- Shields a servo on the side of a drone's spray head from splash and knocks. The servo itself is waterproof.
- Datum: the servo shaft's axis on the block's side face; x forward, z up, depth outward.
- Servo body: x −30 to 10, z ±10, 44 mm deep.
- Its mounting ears run from x −37 to 17, with screw heads up to 21.5 mm deep.
- Its lead leaves below the body at x = −10, 39 mm deep, and returns to the block at about z = −24.
- Block face: x −20 to 21, z −41 to 16. A flange behind it reaches x = −42 between z −22 and 12.
- M3 threads in the face at x = ±10, z = −34.
- Water that gets in must run out.
- 100 a year.

At 100 a year a mould for this shape isn't worth buying, so it is printed in PA12 powder, which needs no tool and allows hollows in any direction. The wall is 1.8 mm.

The main body is 51 mm deep and clears the servo's end by 5 mm; at the servo's upper rear corner, where the cover is round inside, the gap is under 1 mm. Behind it a lower step, 25 mm deep, covers only the rear ear and its screw heads, with 1.7 mm to spare over the heads and 0.7 mm above the ear. Where the cover reaches past the block's face, a thin wall closes its open side.

The belly rises outward by 18° and rearward by 5°, which still leaves room for the lead. Water runs back toward the block. The two screw wells part the floor into three, and with a single hole between them up to about 9 mm of water could stand before and behind them. So each part has its own 3 mm hole down through the belly, 4 mm from the joint, at x = 0 and ±16, and little more than 1 mm can stand on the floor. The outer two holes cut 0.5 mm into the wells' sides, where the water gathers, and leave 1.3 mm of wall there.

Two M3 screws hold it. Their heads sit on 2.5 mm floors in wells that are open at the belly, so a long key reaches them from outside and the wells drain by themselves.

CAD program (CadQuery, mm):

```python
"""Servo cover. The origin lies 26 mm below the servo shaft's axis and 20 mm inside the block's side face; outward is -y."""

import math
import cadquery as cq

CLEAR = {3: 3.4, 4: 4.5, 5: 5.5, 6: 6.6}
RING_R = 15.5
HEAD_STEP = -42
HEAD_BELLY = -20
HEAD_NOSE = 21
HEAD_W = 40
HEAD_DECK = 38.5
HEAD_TOP = 42
HEAD_FLANK = 4
HEAD_CORNER = 12
SERVO = (40.4, 20, 35)
SERVO_AXIS = 10.1
SERVO_X = SERVO_AXIS - SERVO[0] / 2
COVER_DEPTH, COVER_BACK, COVER_RISE, COVER_RAKE, COVER_WALL = 51, -36, 18, 5, 1.8  # its belly rises outward and rearward, by these angles
COVER_STEP, COVER_STEP_EDGE, COVER_STEP_R = 25, 3.5, 4  # the low part, over the servo's rear ear
COVER_SCREWS, WELL_D, WELL_FLOOR = [(-10, -8), (10, -8)], 6.4, 2.5  # their wells open in the belly

HEAD_SIDE = cq.Plane.XZ(origin=(0, -HEAD_W / 2, 0))  # the servo's side


def cover_body(wall=0):
    """The cover's outside, a round-edged body with a low step behind it, or the room inside that wall."""
    rise, rake = math.radians(COVER_RISE), math.radians(COVER_RAKE)
    belly = cq.Plane(
        origin=(0, -HEAD_W / 2, -RING_R),
        xDir=(math.cos(rake), 0, -math.sin(rake)),
        normal=(math.cos(rise) * math.sin(rake), math.sin(rise), math.cos(rise) * math.cos(rake)),
    )
    below = cq.Workplane(belly).workplane(offset=wall).rect(300, 300).extrude(-100)
    body = (
        cq.Workplane(HEAD_SIDE)
        .moveTo((COVER_BACK + HEAD_NOSE) / 2, -wall)
        .rect(HEAD_NOSE - COVER_BACK - 2 * wall, 2 * HEAD_TOP)
        .extrude(COVER_DEPTH - wall)
        .cut(below)
        .edges("not >Y")
        .fillet(HEAD_CORNER - wall)
    )
    step = (
        cq.Workplane(HEAD_SIDE)
        .moveTo((HEAD_STEP + SERVO_X) / 2, (HEAD_FLANK + HEAD_DECK) / 2)
        .rect(SERVO_X - HEAD_STEP - 2 * wall, HEAD_DECK - HEAD_FLANK - 2 * wall)
        .extrude(COVER_STEP - wall)
        .edges("|Y")
        .fillet(COVER_STEP_R - wall)
        .faces("<Y")
        .edges()
        .fillet(COVER_STEP_EDGE - wall)
    )
    return step.union(body)


def cover_wells(width, start=0):  # for its screws, open to below
    return (
        cq.Workplane(HEAD_SIDE)
        .workplane(offset=start)
        .pushPoints([(x, z - RING_R / 2) for x, z in COVER_SCREWS])
        .slot2D(RING_R + width, width, 90)
        .extrude(COVER_DEPTH)
    )


# shuts it where it stands free of the block
shuts = (
    cq.Workplane(HEAD_SIDE)
    .moveTo(HEAD_BELLY + COVER_WALL - HEAD_W / 2, HEAD_FLANK + COVER_WALL - HEAD_W / 2)
    .rect(HEAD_W, HEAD_W)
    .moveTo(SERVO_X - HEAD_W / 2, HEAD_DECK - COVER_WALL + HEAD_W / 2)
    .rect(HEAD_W, HEAD_W)
    .extrude(COVER_WALL)
)
screw_holes = cq.Workplane(HEAD_SIDE).pushPoints(COVER_SCREWS).circle(CLEAR[3] / 2).extrude(WELL_FLOOR)
# drains, behind, between and before the wells; the outer two cut a little into the wells' sides
drains = (
    cq.Workplane("XY")
    .pushPoints([(x, -HEAD_W / 2 - 4) for x in (-16, 0, 16)])
    .circle(3 / 2)
    .extrude(-2 * RING_R)
)

cover = (
    cover_wells(WELL_D + 2 * COVER_WALL)
    .union(shuts)
    .intersect(cover_body(COVER_WALL / 2))
    .union(cover_body().cut(cover_body(COVER_WALL)))
    .cut(screw_holes)
    .cut(cover_wells(WELL_D, WELL_FLOOR))
    .cut(drains)
)

result = cover
```
